Each of the two scrapers in our stir-fry machine hangs on its own small shaft in a turning carrier. Heights count from the carrier's lower face, up positive.

Two flanged bushes, bore 8, guide the shaft: the lower one's flange ends at -2, the upper one's at 18. A planet gear 8 mm thick sits above the upper flange and must drive the shaft. Below the carrier a V-ring for a 14 mm shaft runs against a disc. The scraper is a 2 mm strip whose upper face lies at -20; it must turn with the shaft and come off with one M4 screw from below, whose head bears on a cap 20.5 mm across and 3 mm thick under the strip.

In the jam we design for, a scraper's edge, 88 below the datum and 25 off the axis, is pushed sideways with 95 N. That makes 2.4 N m. Steam, oil and washing. We need 6,000 a year.

The jam decides the diameter. The edge lies 86 mm below the shoulder, where the shaft enters its lower bush, so 95 N bends it there with 8.2 N m. At 8 mm that is about 165 MPa, which 303 bar carries; it also turns well and resists washing.

Below the bush the shaft widens to 14 mm for the V-ring, and the shoulder stops 0.2 short of the bush's flange. At the top a flat, 3 mm from the axis, drives the planet, and a groove for a 6 mm E-clip keeps the planet on and the shaft up.

The lower end is milled to a tongue 8 mm across its flats. It is 1.8 long in a 2 mm strip, so the screw, through its cap, clamps the strip and not the tongue. Pressure on the flats is about 60 MPa at 2.4 N m. A blind M4 hole with 9 mm of thread takes the screw.

CAD program (build123d, mm):

```python
"""Scraper shaft. A flat for the planet, a tongue and an M4 hole for the scraper.
z = 0 lies 31 above the carrier's lower face, which is at DISC_Z"""

import math
from build123d import *

DISC_Z = -31
SUN_T = 8
CARRIER_BOSS = -15
SPINDLE_D = 8
SPINDLE_NECK = 14
SPINDLE_FLAT = 3
TONGUE = 8
SPINDLE_THREAD = 9
STRIP_Z = -51
STRIP_T = 2
PITCH = {2: 0.4, 2.5: 0.45, 3: 0.5, 4: 0.7, 5: 0.8, 8: 1.25}  # ISO coarse threads
CUT = Mode.SUBTRACT
MIDDLE = [(0, 0)]


def rounded(before, corner, after, radius):
    """Start, middle and end of the arc that rounds a corner."""
    a, b = (before - corner).normalized(), (after - corner).normalized()
    half = math.radians(a.get_angle(b)) / 2
    run = radius / math.tan(half)
    return corner + a * run, corner + (a + b).normalized() * (radius / math.sin(half) - radius), corner + b * run


def figure(*corners):
    """A flat face through corners (x, y), or (x, y, radius) where one is rounded."""
    points = [Vector(*c[:2]) for c in corners]
    turns = [rounded(points[k - 1], p, points[(k + 1) % len(points)], c[2]) if len(c) > 2 else (p,) for k, (p, c) in enumerate(zip(points, corners))]
    edges = []
    for turn, following in zip(turns, turns[1:] + turns[:1]):
        if len(turn) == 3:
            edges.append(Edge.make_three_point_arc(*turn))
        if (following[0] - turn[-1]).length > 1e-6:
            edges.append(Edge.make_line(turn[-1], following[0]))
    return Face(Wire(edges))


def oblong(x0, x1, y0, y1, radius=0):
    return figure(*[(x, y, radius) if radius else (x, y) for x, y in ((x0, y0), (x1, y0), (x1, y1), (x0, y1))])


def prism(shape, z0, z1, draft=0, mode=Mode.ADD):
    """Extrudes a sketch from z0 to z1; with draft it narrows toward z1."""
    for face in shape.faces():
        face = face if face.normal_at().Z * (z1 - z0) > 0 else -face
        extrude(Pos(0, 0, z0) * face, abs(z1 - z0), dir=(0, 0, z1 - z0), taper=draft, mode=mode)


def block(x0, x1, y0, y1, z0, z1, radius=0, draft=0, mode=Mode.ADD):
    prism(oblong(x0, x1, y0, y1, radius), z0, z1, draft, mode)


def turned(*corners, at=MIDDLE, mode=Mode.ADD):
    """Revolves a half section (radius, z) about the z axis."""
    solid = Solid.revolve(Plane.XZ * figure(*corners), 360, Axis.Z)
    add([Pos(x, y) * solid for x, y in at], mode=mode)


def tapped(size, mouth, way, thread, at=MIDDLE):
    """A blind tapped hole: thread, drilled run-out and the drill's point."""
    core, depth = (size - PITCH[size]) / 2, thread + 2 * PITCH[size]
    turned((0, mouth), (size / 2, mouth), (size / 2, mouth + way * thread), (core, mouth + way * thread), (core, mouth + way * depth),
           (0, mouth + way * (depth + core * math.tan(math.radians(20)))), at=at, mode=CUT)


PLANET_Z = CARRIER_BOSS + 2.1
PLANET_CLIP = PLANET_Z + SUN_T + 0.1
SPINDLE_SHOULDER, SPINDLE_END = DISC_Z - 2.2, STRIP_Z - STRIP_T + 0.2


def spindle_section():
    r, neck, clip = SPINDLE_D / 2 - 0.02, SPINDLE_NECK / 2, PLANET_CLIP
    return [(neck - 0.3, SPINDLE_END), (neck, SPINDLE_END + 0.3), (neck, SPINDLE_SHOULDER - 0.3), (neck - 0.3, SPINDLE_SHOULDER), (r, SPINDLE_SHOULDER), (r, clip), (3, clip), (3, clip + 0.75),
            (r, clip + 0.75), (r, clip + 1.9), (r - 0.4, clip + 2.3)]


section = spindle_section()
with BuildPart() as shaft:
    turned((0, SPINDLE_END), *section, (0, section[-1][1]))
    block(-5, 5, SPINDLE_FLAT, 5, PLANET_Z, 0, mode=CUT)
    for s in (-1, 1):
        block(-8, 8, s * TONGUE / 2, s * 8, SPINDLE_END, STRIP_Z, mode=CUT)
    tapped(4, SPINDLE_END, 1, SPINDLE_THREAD)

result = shaft.part
```
